Job: the outboard half of the starboard tail boom and its fin, in one shell. An inboard half is bonded to it. A tube and ribs inside carry the main loads; this piece gives shape and torsional stiffness.

In the boom's own frame, y aft and z up:

- Front end: meets a pylon 59 mm wide whose face runs from y 1176 at z 405 to y 1230 at z 500.
- Boom: 55 mm wide, z 401 to 480.
- A motor saddle, 100 mm long and centred at y 1705, sits on the boom with its underside at z 465. Two M3 screws enter this side at y 1670 and 1740, z 440.5.
- Fin: chord 325 mm, 8.8% thick, swept 15.3°, leaning inboard 19.4°. Its leading edge passes y 2113 at z 478.
- Rudder: hinged at 80% chord, z 480 to 788, on this face.
- Stabilizer: ends flush with the fin's top. Its section there is symmetrical, 313 mm in chord and 10% thick, with its leading edge at y 2208, z 817 and its nose up 2°. Two M4 cap screws, heads 7 mm, at y 2263, z 815 and y 2430, z 809.

Outdoor use, 100 a year, no laminating.

Since the tube and ribs take the bending, the skin can be a light formed shell: ABS, 1.2 mm thick, vacuum formed and trimmed. It is painted, because bare ABS turns brittle in sunlight.

The difficulty is the change from an upright boom to a leaning fin. I put the seam on the boom's crown and keel, then let it twist between y 1780 and y 2113 until it follows the fin's leading and trailing edges. Each half stays an open shell, and the boom runs into the fin without a joint.

The rest is trimming:

- The front edge stands 0.6 mm off the pylon, so the boom can be pulled out.
- The saddle's notch is 101.2 mm long, 0.6 mm clear at each end, and its floor is at z 464.8.
- The rudder bay stops 0.6 mm ahead of the hinge.
- The top follows the stabilizer's upper surface.
- Two 3.4 mm holes pass the saddle's screws. Two 8 mm holes let the cap heads sink below the surface.

The part in CadQuery (millimetres):

```python
"""Tail outer skin starboard."""

import math
import cadquery as cq

WALL = 1.2
SEAM = 0.085  # half the bond line between two skins
GAP = 0.6  # round hatches and between parts that come apart
STRAIGHT_AFT = 0.76
HINGE_GAP = 1.2
BOOM_X, SPLAY = 562.5, 0.9
BOOM_HALF, BOOM_LOW, BOOM_TOP, BOOM_FULL = 27.5, 401, 480, 2.4
BOOM_MID = (BOOM_LOW + BOOM_TOP) / 2
PYLON_HALF, PYLON_LOW = 29.5, 405
PYLON_REAR = (1176, 1230)
PYLON_TOP = 500
REAR_SEAT = 1705
SEAT_L = 100
SEAT_Z = 468
SEAT_T = 3
FIN_CHORD, FIN_THICK, FIN_SWEEP, FIN_CANT = 325, 0.088, 15.3, 19.4
FIN_Y, FIN_Z = 2113, 478  # the leading edge, carried down to where the fin's plane meets the boom's
FIN_FROM, FIN_TO = 580, 845
RUDDER_FROM, RUDDER_TO, RUDDER_HINGE = 480, 788, 0.8
TAIL_ROWS = [(1165, 501, 1165, PYLON_LOW, PYLON_HALF, 3.4, 0), (1232, 501, 1232, PYLON_LOW, PYLON_HALF, 3.4, 0), (1275, 493, 1275, 404, 29, 2.9, 0),
             (1330, 484, 1330, 402, 28, 2.5, 0), (1400, BOOM_TOP, 1400, BOOM_LOW, BOOM_HALF, BOOM_FULL, 0), (1780, BOOM_TOP, 1780, BOOM_LOW, BOOM_HALF, BOOM_FULL, 0),
             (1940, 474, 1950, 401, 26, 2.3, 0), (2040, 469, 2090, 402, 24.5, 2.2, 0), (2086, 471, 2210, 406, 23, 2.1, 0.02), (2107, 480, 2320, 412, 20.5, 2, 0.1),
             (2117, 494, 2395, 423, 17.5, 2, 0.4), (2122, 510, 2428, 443, 15.3, 2, 0.85), (2127, 527, 2439, 480, 14.3, 2, 1),
             (2133, 551, 2452, 530, 14.3, 2, 1)]  # y and z of the upper and the lower edge, half width, fullness, share of aerofoil
STAB_Y, STAB_Z, STAB_CHORD, STAB_THICK, STAB_HALF = 2210, 817, 313, 0.1, 476
STAB_INCIDENCE = 2
TRAILING = 2 * (WALL + SEAM)
SEAT_SCREWS = (-35, 35)
SEAT_HALF = BOOM_HALF + 0.4
STAB_SCREW_Y = (55, 222)
STAB_SEAT_X = 485
tan, sin, cos = (lambda a, f=f: f(math.radians(a)) for f in (math.tan, math.sin, math.cos))
X, Y, Z = cq.Vector(1, 0, 0), cq.Vector(0, 1, 0), cq.Vector(0, 0, 1)
BOOM = cq.Location((BOOM_X, 0, 0), (0, 0, -SPLAY))
STAB = cq.Location((0, STAB_Y, STAB_Z), (-STAB_INCIDENCE, 0, 0))


def moved(place, point):
    return cq.Vector((place * cq.Location(point)).toTuple()[0])


def steps(a, b, count):
    return [a + (b - a) * k / count for k in range(count + 1)]


def fair(keys, rows, at):
    """The row at a key between the given ones, on curves that never overshoot."""
    k = min(max(sum(key <= at for key in keys) - 1, 0), len(keys) - 2)
    h = keys[k + 1] - keys[k]
    t, out = (at - keys[k]) / h, []
    for column in zip(*rows):
        rate = [(column[i + 1] - column[i]) / (keys[i + 1] - keys[i]) for i in (max(k - 1, 0), k, min(k + 1, len(keys) - 2))]
        p, q = (2 * a * b / (a + b) if a * b > 0 else 0 for a, b in zip(rate, rate[1:]))
        out.append((1 + 2 * t) * (1 - t) ** 2 * column[k] + t * (1 - t) ** 2 * h * p + t * t * (3 - 2 * t) * column[k + 1] + t * t * (t - 1) * h * q)
    return out


def outline(*runs):
    """A closed wire: each run of points is a spline, and straight lines join the runs."""
    edges = []
    for run, following in zip(runs, runs[1:] + runs[:1]):
        if len(run) > 1:
            edges.append(cq.Edge.makeSpline(run, parameters=list(range(len(run)))))
        if (run[-1] - following[0]).Length > 1e-6:
            edges.append(cq.Edge.makeLine(run[-1], following[0]))
    return cq.Wire.assembleEdges(edges)


def offset_grid(grid, by, pull):
    """Sections moved along the surface's normal, outward if by is positive; their rims keep their height along pull."""
    out = []
    for i, row in enumerate(grid):
        before, after, line = grid[max(i - 1, 0)], grid[min(i + 1, len(grid) - 1)], []
        for j, p in enumerate(row):
            n = (row[min(j + 1, len(row) - 1)] - row[max(j - 1, 0)]).cross(after[j] - before[j])
            if j in (0, len(row) - 1):
                n = n - pull * n.dot(pull)
            line.append(n.normalized())
        side = math.copysign(by, by * line[len(row) // 2].dot(pull))
        out.append([p + n * side for p, n in zip(row, line)])
    return out


def lofted(wires, breaks):
    """One solid through the sections, in lengths that meet at the numbered ones."""
    marks = [0, *breaks, len(wires) - 1]
    sides = []
    for a, b in zip(marks, marks[1:]):
        # the sides have four edges, the end caps six
        sides += [face for face in cq.Solid.makeLoft(wires[a:b + 1]).Faces() if len(face.Edges()) == 4]
    ends = [cq.Face.makeFromWires(wires[0]), cq.Face.makeFromWires(wires[-1])]
    return cq.Solid.makeSolid(cq.Shell.makeShell(sides + ends))


def skin(inner, outer, breaks):
    """The wall between two grids. Outer rows are two points longer and end in the lands of a trimmed flange."""
    return lofted([outline(a, b[-1:], b[-2:0:-1], b[:1]) for a, b in zip(inner, outer)], breaks)


def flanged(inner, pull, parting):
    """The outside of a skin whose parting isn't flat; parting gives its height along pull under a point."""
    across = pull.cross(Y)
    steep = lambda p: math.hypot(1, *(parting(p + way * 0.5) - parting(p - way * 0.5) for way in (Y, across)))
    lifted = lambda p, by: p + pull * (parting(p) + SEAM + by * steep(p) - p.dot(pull))
    higher = lambda p, q: p if (p - q).dot(pull) > 0 else q
    rows = []
    for before, row, after, offsets in zip(inner[:1] + inner, inner, inner[1:] + inner[-1:], offset_grid(inner, WALL, pull)):
        rims = []
        for k in (0, -1):
            way = (after[k] - before[k]).cross(pull).normalized()
            rims.append(row[k] + way * math.copysign(WALL, way.dot(row[k] - row[len(row) // 2])))
        offsets[1] = higher(offsets[1], lifted((rims[0] + offsets[2]) * 0.5, WALL + 0.25))
        rows.append([lifted(rims[0], 0), lifted(rims[0], WALL), *(higher(p, lifted(p, WALL)) for p in offsets[1:-1]), lifted(rims[1], WALL), lifted(rims[1], 0)])
    return rows


def cutter(corners):
    """A bar along x, right through the skin, with corners (y, z)."""
    return cq.Workplane("YZ", origin=(-400, 0, 0)).polyline(corners).close().extrude(800)


SPACING = [t * t * (2.4 - 1.4 * t) for t in steps(0, 1, 22)]


def foil(s, thick):
    """Height of the upper face at a share s of the chord: a four-digit section that runs straight to its trailing edge."""
    def naca(s):
        return 5 * thick * (0.2969 * math.sqrt(s) - 0.126 * s - 0.3516 * s ** 2 + 0.2843 * s ** 3 - 0.1036 * s ** 4)
    slope = (naca(STRAIGHT_AFT + 0.001) - naca(STRAIGHT_AFT)) / 0.001
    return naca(min(s, STRAIGHT_AFT)) + slope * max(s - STRAIGHT_AFT, 0) - s * (naca(STRAIGHT_AFT) + slope * (1 - STRAIGHT_AFT))


def stab_station():
    return WALL, STAB_CHORD - 2 * WALL, STAB_THICK - 2 * WALL / STAB_CHORD


def height(station, y):
    """Inner face of a skin at y."""
    lead, chord, thick = station
    return chord * foil(min(max((y - lead) / chord, 0), 1), thick) + SEAM


def on_skin(station, x, y):
    """A point on the skin's outside, over y of its inside."""
    normal = cq.Vector(0, height(station, y - 1) - height(station, y + 1), 2).normalized()
    return cq.Vector(x, y, height(station, y)) + normal * WALL


def quarter(power, count):
    """Across and up, 0 to 1, of a quarter of a full oval, from its side to its top."""
    turns = [90 * (t + 0.06 * min(power - 2, 2) * math.sin(2 * math.pi * t) / 2) for t in steps(0, 1, count)]
    return [(cos(a) * (r := (abs(cos(a)) ** power + abs(sin(a)) ** power) ** (-1 / power)), sin(a) * r) for a in turns]


def fin_lead(z):
    return FIN_Y + (z - FIN_Z) * tan(FIN_SWEEP)


def fin_station(z=FIN_Z):
    return fin_lead(z) + WALL, FIN_CHORD - 2 * WALL, FIN_THICK - 2 * WALL / FIN_CHORD


def fin_lean(y, z):
    """How far the tail's parting lies from the boom's centre plane: it twists into the fin's cant behind the rear seat."""
    t = min(max((y - TAIL_ROWS[5][0]) / (FIN_Y - TAIL_ROWS[5][0]), 0), 1)
    knee, ease = FIN_Z - 6, 30
    under = min(max(knee - z, 0), ease)
    return -t * tan(FIN_CANT) * (max(z, knee) - FIN_Z - under + under * under / (2 * ease))


def tail_row(row):
    """The inside of half a tail section, before it leans."""
    ya, za, yb, zb, half, power, share = row
    a, b = cq.Vector(0, ya, za), cq.Vector(0, yb, zb)
    a, b = a + (b - a).normalized() * WALL, b - (b - a).normalized() * WALL
    points = quarter(power, 11)
    ovals = [(w, (1 - u * (1 - 0.02 * w)) / 2) for w, u in points[::-1] + [(w, -u) for w, u in points[1:]]]
    thick = fin_station()[2]
    return [a + (b - a) * (t + (s - t) * share) + X * (SEAM + (half - WALL) * (w * (1 - share) + share * foil(s, thick) * 2 / thick))
            for (w, t), s in zip(ovals, SPACING)]


TAIL_BREAKS = (10, 11, 21, 26, 31, 36, 41)


def tail_grids():
    """Outboard half of the port tail boom and fin."""
    fin = lambda z: (fin_lead(z), z, fin_lead(z) + FIN_CHORD, z, fin_station()[1] * fin_station()[2] / 2 + WALL, 2, 1)
    rows = TAIL_ROWS + [fin(FIN_FROM)]
    keys = [0]
    for a, b in zip(rows, rows[1:]):
        keys.append(keys[-1] + math.dist(a[:2], b[:2]) + 0.3 * math.dist(a[2:4], b[2:4]) + 60 * (b[6] - a[6]))
    flat = [tail_row(fair(keys, rows, k)) for k in steps(0, keys[4], 10) + steps(keys[5], keys[-1], 30)] + [tail_row(fin(FIN_TO))]
    inner = [[cq.Vector(p.x + fin_lean(p.y, p.z), p.y, p.z) for p in row] for row in flat]
    outer = flanged(inner, X, lambda p: fin_lean(p.y, p.z))
    for k in (0, 10, 11):
        outer[k] = [cq.Vector(p.x, flat[k][0].y, p.z) for p in outer[k]]
    for k in (-2, -1):
        outer[k] = [p + (Z - X * tan(FIN_CANT)) * (flat[k][0].z - p.z) for p in outer[k]]
    return inner, outer


def fin_point(y, z, across=0):
    """A point across from the fin's middle, outboard if positive."""
    return cq.Vector(across - tan(FIN_CANT) * (z - FIN_Z), y, z)


def fin_skin(share, z):
    p = on_skin(fin_station(z), 0, fin_station(z)[0] + share * fin_station()[1])
    return fin_point(p.y, z, p.z)


SEAT_UNDER = SEAT_Z - SEAT_T
STAB_IN_BOOM = BOOM.inverse * STAB


def slant(ends, z):
    """y of the pylon's front or rear face at z."""
    return ends[0] + (ends[1] - ends[0]) * (z - PYLON_LOW) / (PYLON_TOP - PYLON_LOW)


def seat_notch(seat):
    half = SEAT_L / 2 + GAP
    low, high = SEAT_UNDER - 0.2, BOOM_TOP + 8
    notch = cutter([(seat - half, high), (seat - half, low), (seat + half, low), (seat + half, high)])
    return notch.edges("|X and <Z").fillet(1.1)


def root_cut(ends):
    low, high = PYLON_LOW - 10, PYLON_TOP + 10
    return cutter([(slant(ends, low) + GAP, low), (slant(ends, low) - 25, low), (slant(ends, low) - 25, high), (slant(ends, high) + GAP, high)])


def fin_top():
    """The outer skin ends flush with the stabilizer's top."""
    start, end = 1.3, STAB_CHORD - 2
    profile = [on_skin(stab_station(), STAB_HALF, start + (end - start) * t ** 2) for t in steps(0, 1, 20)]
    line = [(p.y, p.z) for p in (moved(STAB_IN_BOOM, q) for q in profile)]
    (y0, z0), (y1, z1) = line[0], line[-1]
    return cutter([(y0 - 15, z0), *line, (y1 + 25, z1 - 2), (y1 + 25, FIN_TO + 10), (y0 - 15, FIN_TO + 10)])


def rudder_bay():
    hinge = [fin_skin(RUDDER_HINGE, z) for z in (RUDDER_TO, RUDDER_FROM)]
    trailing = [fin_point(fin_lead(z) + FIN_CHORD, z, TRAILING / 2) for z in (RUDDER_TO, RUDDER_FROM)]
    along = hinge[1] - hinge[0]
    # x along the hinge, y aft in the hinged face
    face = cq.Plane(hinge[0], along.normalized(), along.cross(trailing[0] - hinge[0]).normalized())
    ends = [face.toLocalCoords(p) for p in trailing]
    trailing = [face.toWorldCoords((p.x, p.y, 0)) for p in ends]
    hinge = [face.toWorldCoords((x, -HINGE_GAP / 2, 0)) for x in (0, along.Length)]
    beyond = [t + (t - h) * 0.2 for h, t in zip(hinge, trailing)]
    bay = cutter([(p.y, p.z) for p in (beyond[0], hinge[0], hinge[1], beyond[1])])
    corners = [cq.selectors.NearestToPointSelector((0, p.y, p.z)) for p in hinge]
    return bay.edges("|X").edges(corners[0] + corners[1]).fillet(2)


seat_holes = (
    cq.Workplane("YZ", origin=(SEAT_HALF + SEAT_T, REAR_SEAT, BOOM_MID))
    .pushPoints([(y, 0) for y in SEAT_SCREWS])
    .circle(3.4 / 2)
    .extrude(-7)
)
stab_holes = (
    cq.Workplane(cq.Plane(STAB_IN_BOOM * cq.Plane.named("YZ", (STAB_SEAT_X, 0, 0)).location))
    .pushPoints([(y, 0) for y in STAB_SCREW_Y])
    .circle(8 / 2)
    .extrude(14)
)

tail_outer_skin_port = (
    cq.Workplane(obj=skin(*tail_grids(), TAIL_BREAKS))
    .cut(seat_notch(REAR_SEAT))
    .cut(root_cut(PYLON_REAR))
    .cut(rudder_bay())
    .cut(fin_top())
    .cut(seat_holes)
    .cut(stab_holes)
)

result = tail_outer_skin_port.mirror("YZ")
```
